- 4,000 a year, for a benchtop laboratory instrument.
- Job: stop spilt liquid from running under the top edge of the screen's bezel into the case.
- Below: a plastic lip, 213 mm long and 4.1 mm wide, sloping at 35° with the bezel.
- Above: the flat back of the bezel, parallel to the lip and 2.0 mm from it. It covers the lip's full length and width.
- The bezel comes down with the top cover, after the seal is in place, and may be lifted off for service.
- Contact with water, isopropanol and 70% ethanol, only as splashes.

The joint has to open again, so the seal stays on one side and is only pressed by the other. A foam strip stuck to the lip does that with no groove in either moulding.

It is 213 x 4 mm, which uses the whole lip. At 3 mm thick it is squeezed to 2 mm, by a third. That leaves 1 mm for warp in two long mouldings before the strip loses touch, yet foam this narrow pushes the bezel up only lightly.

The corners are rounded to 1 mm. The strip is cut from sheet with a steel-rule die.

The model, in CadQuery:

```python
"""Ledge seal."""

import cadquery as cq

LEDGE_SEAL = (213, 4, 3)
r = 1

result = (
    cq.Workplane("XY")
    .box(*LEDGE_SEAL, centered=(True, True, False))
    .edges("|Z")
    .fillet(r)
)
```
